- Middle section of a small motor's case: holds the stator and carries its heat to the end pieces. 1,000 a year.
- Datum: rear joint face, z = 0; the front joint face is at z = 17.8 mm.
- Stator: 67.9 mm diameter, from z = 5.5 to 16.0, bonded in. A tab 2 mm wide reaches radius 34.8 at 0°. Behind the stack its winding ends are 65 mm across.
- Front neighbour: 67.96 mm spigot, 1.2 mm long. Rear neighbour: 65.96 mm spigot, 1.2 mm long.
- Four M2.5 screws pass through at radius 36.5, at 45°, 135°, 225° and 315°.
- 2.5 mm dowels enter at radius 37, at 15° and 165°, from the front; another from the rear at 165°. The front pair leads the housing past a magnetic rotor.
- Load: 1.24 N m reaction and up to 29 W of heat.
- Outside limit: 90 mm diameter.

The heat decides the material: 6061 aluminium, anodised, turned from tube. Both bores are cut in one chucking, so the stator and the two end pieces share one axis.

The front bore is 68 mm. It leaves 0.05 mm round the stack for adhesive and also centres the front spigot. At z = 5.5 it steps down to 66 mm. This shoulder sets the stack's height, clears the 65 mm winding ends and takes the rear spigot.

A broached keyway, 2.1 mm wide and out to radius 35, runs right through. At peak torque the tab presses on it with 1.24 / 0.034 = 36 N.

The outside is 80 mm. That leaves 2 mm of metal outside the 2.9 mm screw holes and 1 mm inside them. The dowel holes are 2.7 mm, loose on purpose: the spigots centre, the dowels only guide and set the angle. Their front edges are countersunk to catch the pins.

The part in OpenSCAD (millimetres):

```openscad
// Stator housing.

$fn = 96;
eps = 0.01;

CASE_D = 80;
COVER_H = 13.8;
PLATE_H = 6.8;
HOUSING_H = 17.8;
SEAM = 0.15;
LEAD_IN = 0.3;
PLATE_Z = COVER_H;
HOUSING_Z = PLATE_Z + PLATE_H;
TIE_CLEAR = 2.9;
TIE_R = 36.5;
QUARTERS = [45, 135, 225, 315];  // the four M2.5 screws
DOWEL_CLEAR = 2.7;
DOWEL_R = 37;
DOWEL_ANGLE = 165;
GUIDE_ANGLES = [DOWEL_ANGLE, 15];
STATOR_D = 68;
SHOULDER_D = 66;
STACK_Z = 26.1;
STATOR_KEYWAY = [2.1, 1];

// (radius, z) points of the half section
HOUSING_SKIN = [
    [CASE_D / 2 - SEAM, 0],
    [CASE_D / 2, SEAM],
    [CASE_D / 2, HOUSING_H - SEAM],
    [CASE_D / 2 - SEAM, HOUSING_H]
];
HOUSING_BORE = [
    [STATOR_D / 2 + LEAD_IN, HOUSING_H],
    [STATOR_D / 2, HOUSING_H - LEAD_IN],
    [STATOR_D / 2, STACK_Z - HOUSING_Z],
    [SHOULDER_D / 2, STACK_Z - HOUSING_Z],
    [SHOULDER_D / 2, LEAD_IN],
    [SHOULDER_D / 2 + LEAD_IN, 0]
];

module polar(r, angles) {
    for (a = angles)
        rotate([0, 0, a]) translate([r, 0, 0]) children();
}

module hole(d) {
    translate([0, 0, -eps]) cylinder(h = HOUSING_H + 2 * eps, d = d);
}

module countersunk_hole(d, size) {
    hole(d);
    translate([0, 0, HOUSING_H - size])
        cylinder(h = size + eps, r1 = d / 2, r2 = d / 2 + size + eps);
}

difference() {
    rotate_extrude($fn = 360) polygon(concat(HOUSING_SKIN, HOUSING_BORE));

    polar(TIE_R, QUARTERS) hole(TIE_CLEAR);
    polar(DOWEL_R, GUIDE_ANGLES) countersunk_hole(DOWEL_CLEAR, LEAD_IN);

    // keyway for the stator
    translate([0, -STATOR_KEYWAY[0] / 2, -eps])
        cube([STATOR_D / 2 + STATOR_KEYWAY[1], STATOR_KEYWAY[0], HOUSING_H + 2 * eps]);
}
```
